- Foot of a clean-room wafer robot: joins tool, frame, lift drive and fan. 300 a year.
- Datum: body axis and underside (x/y, mm). Nothing stands below the underside.
- Tool pads at y −98, height 12: M6 at x ±96, ±110; 5 mm dowels at ±119.
- Floor at height 22 carries: main upright (x −99: M6 at y ±16, ±41, dowels ±28); helper upright (M6 at 108/−14, 108/16); corner post (M5 at 64/78, 73/90); screw pedestal at 0/−88 (M5, 48 circle, 140/220/300°).
- Lift motor stand 67.5 from the screw at 40°: M5 on 20×48, slides ±1.5. Shaft ends at height 24; belt 9 wide.
- Screw pulley, 32 across, enters from below.
- Fan at 4/70: bore 76.4, screws 71.5 square.
- Shell: inside diameter 241, from height 20.
- Connector box's floor: seat at height 6.5; M3 at 108/38, 99/56.
- Buffers at x −56.5, y 0, ±40: estimated 5.6 kN together.
- Screw pulley's cover, 2 thick, flush with the underside: M2.5 at ±22/−88. Saddle for the fan's cable, on the floor: M2.5 at 66/53.

Tool pads, uprights, screw and motor must all stand true to one another, so I mill their seats into one 6061-T6 plate.

- **Lugs:** 15 mm high. The M6 threads, 12 mm deep, keep 4 mm of metal below and 5 mm above.
- **Underside:** the frame's screws enter from below. M6 heads, 6 mm high, sit in 8 mm counterbores, so the face stays flat. The fan's guard has a 5 mm recess.
- **Belt trough:** the motor shaft ends only 2 mm over the floor. A trough 8 mm deep makes that 10 mm, so the 9 mm belt can be looped on.
- **Slots** under the motor stand give the ±1.5 mm that tightens the belt.
- **Service hole:** 34 mm, which passes the 32 mm pulley with 1 mm all round.
- **Fan opening:** the full 76.4 mm, so the plate doesn't throttle the fan.
- **Shell land:** 241 mm across and 2 mm high; the shell closes round it.
- **Buffers** stand on the full 22 mm, clear of every opening.

The model, in CadQuery:

```python
"""Base plate."""

import math
import cadquery as cq

PLATE_R = 125
RIM_Z, FLOOR_Z = 20, 22
LUG_Y = -98
LUG_Z = 5
LUG_CORNER_R = 1.5
LUG_BLEND_R = 20
LUG_SCREWS_X, LUG_DOWEL_X, LUG_HOLE_Z, LUG_THREAD_L = (96, 110), 119, 12, 12
SHELL_R, SHELL_T = 121.5, 1
LAND_R = SHELL_R - SHELL_T
UPRIGHT_X = -90
UPRIGHT_T = 18
UPRIGHT_SCREWS = [(UPRIGHT_X - UPRIGHT_T / 2, y) for y in (-41, -16, 16, 41)]
UPRIGHT_DOWELS = [(UPRIGHT_X - UPRIGHT_T / 2, y) for y in (-28, 28)]
DOWEL_D = 5
DOWEL_SEAT = 8
HELPER_SCREWS = [(108, -14), (108, 16)]
POST_SCREWS = [(64, 78), (73, 90)]
BOX_LOW_Z = 5
CHASSIS_T = 1.5
BOX_TONGUE_X, BOX_TONGUE_Y, BOX_FLOOR_SCREWS = 92, (30, 64), [(108, 38), (99, 56)]  # the box's floor reaches under the base
BLOCK_H = 28
SCREW_AT = (0, -88)
LIFT_BELT_ANGLE, LIFT_CENTRES, STAND_SHIFT = 40, 67.5, 1.5
TUNNEL_W = 38
TROUGH_DEPTH = 8  # from the floor, so that the belt passes under the shafts' ends
PEDESTAL_BOLTS = 48
PEDESTAL_SCREW_ANGLES = (100, 180, 260)
STAND_PITCH = (20, 48)
STAND_SLOT_W = (5.8, 10)
BACK_X = UPRIGHT_X + BLOCK_H
BACK_T = 11
BUFFER_PITCH = 40
FAN_AT = (4, 70)
FAN_HOLES = 71.5
FAN_BORE = 76.4
GUARD_RECESS = (84, 84, 6.5)
GUARD_SINK = 5
SERVICE_D, SERVICE_PITCH = 34, 44  # a covered hole and its cover's screws
COVER_T = 2
COVER_RIM = 1.5
COVER_EAR_R = 4.5
METRIC = {2: (2.4, 0.4, 3.8, 1.5), 2.5: (2.9, 0.45, 4.5, 2), 3: (3.4, 0.5, 5.5, 2.5), 4: (4.5, 0.7, 7, 3), 5: (5.5, 0.8, 8.5, 4), 6: (6.6, 1, 10, 5), 8: (9, 1.25, 13, 6)}
BASE_SINK = {5: 6, 6: 8}  # from the underside to the seat of a sunk head
RIM_BREAK = 0.5
THREAD_L = {2: 5, 2.5: 5.5, 3: 7, 4: 10, 5: 11, 6: 14}  # of a blind thread, where there is room
DOWEL_PLAY = 0.02  # the holes for a pair's free ends take an oversize reamer, so that both pins go in
CENTRE = [(0, 0)]
DOWN, UP = -1, 1  # ways to drill along a workplane's normal


def polar(r, angle):
    return r * math.cos(math.radians(angle)), r * math.sin(math.radians(angle))


def grid(dx, dy, x=0, y=0):
    return [(x + i * dx / 2, y + j * dy / 2) for i in (-1, 1) for j in (-1, 1)]


def level(z):
    return cq.Workplane("XY", origin=(0, 0, z))


def disc(d, z0, z1, at=CENTRE):
    return level(z0).pushPoints(at).circle(d / 2).extrude(z1 - z0)


def drill(face, points, d, depth, way=DOWN):
    return face.pushPoints(points).circle(d / 2).extrude(way * depth)


def tap(face, points, m, depth=None, way=DOWN):
    """Blind threads, drilled three pitches deeper."""
    depth = depth or THREAD_L[m]
    core = drill(face, points, m - METRIC[m][1], depth + 3 * METRIC[m][1], way)
    return core.union(drill(face, points, m, depth, way))


def ream(face, points, d, depth):
    """Blind reamed holes, drilled a little deeper."""
    return drill(face, points, round(d - 0.2, 1), depth + 0.5).union(drill(face, points, d, depth))


def counterbore(points, m):
    """Screw holes through the plate, with the heads sunk into its underside."""
    return disc(METRIC[m][0], 0, FLOOR_Z, points).union(disc(METRIC[m][2] + 1, 0, BASE_SINK[m], points))


LUG_SCREWS = [(s * x, LUG_HOLE_Z) for x in LUG_SCREWS_X for s in (-1, 1)]
PEDESTAL_SCREWS = [
    (SCREW_AT[0] + x, SCREW_AT[1] + y)
    for x, y in [polar(PEDESTAL_BOLTS / 2, a + LIFT_BELT_ANGLE) for a in PEDESTAL_SCREW_ANGLES]
]
STAND_SCREWS = grid(*STAND_PITCH, LIFT_CENTRES, 0)
PULLEY_COVER_SCREWS = [(SCREW_AT[0] + s * SERVICE_PITCH / 2, SCREW_AT[1]) for s in (-1, 1)]
LOWER_BUFFERS = [(BACK_X + BACK_T / 2, k * BUFFER_PITCH) for k in (-1, 0, 1)]
FAN_SCREWS = grid(FAN_HOLES, FAN_HOLES, *FAN_AT)
TIE_MOUNTS = [(66, 53)]


def along_belt(z):
    """A workplane at the lift screw, with x towards the lift motor."""
    return cq.Workplane(cq.Plane((*SCREW_AT, z), (*polar(1, LIFT_BELT_ANGLE), 0), (0, 0, 1)))


def pulley_cover_shape():
    return (
        cq.Workplane("XY")
        .circle(SERVICE_D / 2 + COVER_RIM)
        .extrude(COVER_T)
        .union(cq.Workplane("XY").slot2D(SERVICE_PITCH + 2 * COVER_EAR_R, 2 * COVER_EAR_R).extrude(COVER_T))
        .edges("|Z")
        .edges(cq.selectors.BoxSelector((1 - SERVICE_PITCH / 2, -5, -1), (SERVICE_PITCH / 2 - 1, 5, COVER_T + 1)))
        .fillet(3)
    )


# where the blends between the lugs and the round rim begin and end
blend_y = LUG_Y - LUG_BLEND_R
blend_x = math.sqrt((PLATE_R + LUG_BLEND_R) ** 2 - blend_y**2)
rim_x, rim_y = (c * PLATE_R / (PLATE_R + LUG_BLEND_R) for c in (blend_x, blend_y))

lugs = (
    level(LUG_Z)
    .moveTo(PLATE_R, 0)
    .threePointArc((0, PLATE_R), (-PLATE_R, 0))
    .lineTo(-PLATE_R, LUG_Y + LUG_CORNER_R)
    .tangentArcPoint((-PLATE_R + LUG_CORNER_R, LUG_Y), relative=False)
    .lineTo(-blend_x, LUG_Y)
    .tangentArcPoint((-rim_x, rim_y), relative=False)
    .threePointArc((0, -PLATE_R), (rim_x, rim_y))
    .tangentArcPoint((blend_x, LUG_Y), relative=False)
    .lineTo(PLATE_R - LUG_CORNER_R, LUG_Y)
    .tangentArcPoint((PLATE_R, LUG_Y + LUG_CORNER_R), relative=False)
    .close()
    .extrude(RIM_Z - LUG_Z)
    .faces(">Z")
    .edges()
    .chamfer(RIM_BREAK)
)

base = (
    disc(2 * PLATE_R, 0, LUG_Z)
    .faces("<Z")
    .edges()
    .chamfer(RIM_BREAK)
    .union(lugs)
    .union(disc(2 * LAND_R, RIM_Z, FLOOR_Z))  # land that the shell closes round
)

front = cq.Workplane("XZ", origin=(0, LUG_Y, 0))
base = base.cut(tap(front, LUG_SCREWS, 6, LUG_THREAD_L))
base = base.cut(ream(front, [(s * LUG_DOWEL_X, LUG_HOLE_Z) for s in (-1, 1)], DOWEL_D, DOWEL_SEAT))
base = base.cut(counterbore(UPRIGHT_SCREWS + HELPER_SCREWS, 6))
base = base.cut(ream(level(FLOOR_Z), UPRIGHT_DOWELS, DOWEL_D + DOWEL_PLAY, DOWEL_SEAT))
base = base.cut(counterbore(POST_SCREWS + PEDESTAL_SCREWS, 5))

# slots in which the lift motor slides to tighten its belt
for width, depth in zip(STAND_SLOT_W, (FLOOR_Z, BASE_SINK[5])):
    base = base.cut(along_belt(0).pushPoints(STAND_SCREWS).slot2D(2 * STAND_SHIFT + width, width).extrude(depth))

base = base.cut(disc(SERVICE_D, 0, FLOOR_Z, [SCREW_AT]))  # way in for the screw's lock nut and pulley
base = base.cut(  # the belt's way onto its pulleys
    along_belt(FLOOR_Z - TROUGH_DEPTH)
    .center(LIFT_CENTRES / 2, 0)
    .slot2D(LIFT_CENTRES + TUNNEL_W, TUNNEL_W)
    .extrude(TROUGH_DEPTH)
)
base = base.cut(pulley_cover_shape().translate((*SCREW_AT, 0)))
base = base.cut(tap(level(COVER_T), PULLEY_COVER_SCREWS, 2.5, way=UP))

base = base.cut(disc(FAN_BORE, 0, FLOOR_Z, [FAN_AT]))  # the fan's outlet
guard_w, guard_h, guard_r = GUARD_RECESS
base = base.cut(
    cq.Workplane("XY").center(*FAN_AT).rect(guard_w, guard_h).extrude(GUARD_SINK).edges("|Z").fillet(guard_r)
)
base = base.cut(disc(4, 0, FLOOR_Z, FAN_SCREWS))
base = base.cut(tap(level(FLOOR_Z), LOWER_BUFFERS, 4, 12))

base = base.cut(  # rebate for the box's floor
    cq.Workplane("XY")
    .moveTo(BOX_TONGUE_X - 1, BOX_TONGUE_Y[0] - 1)
    .lineTo(2 * PLATE_R, BOX_TONGUE_Y[0] - 1)
    .lineTo(2 * PLATE_R, BOX_TONGUE_Y[1] + 1)
    .lineTo(BOX_TONGUE_X - 1, BOX_TONGUE_Y[1] + 1)
    .close()
    .extrude(BOX_LOW_Z + CHASSIS_T)
    .edges("|Z")
    .fillet(5)
)
base = base.cut(tap(level(BOX_LOW_Z + CHASSIS_T), BOX_FLOOR_SCREWS, 3, 7.5, way=UP))
base = base.cut(tap(level(FLOOR_Z), TIE_MOUNTS, 2.5, 5))

result = base
```
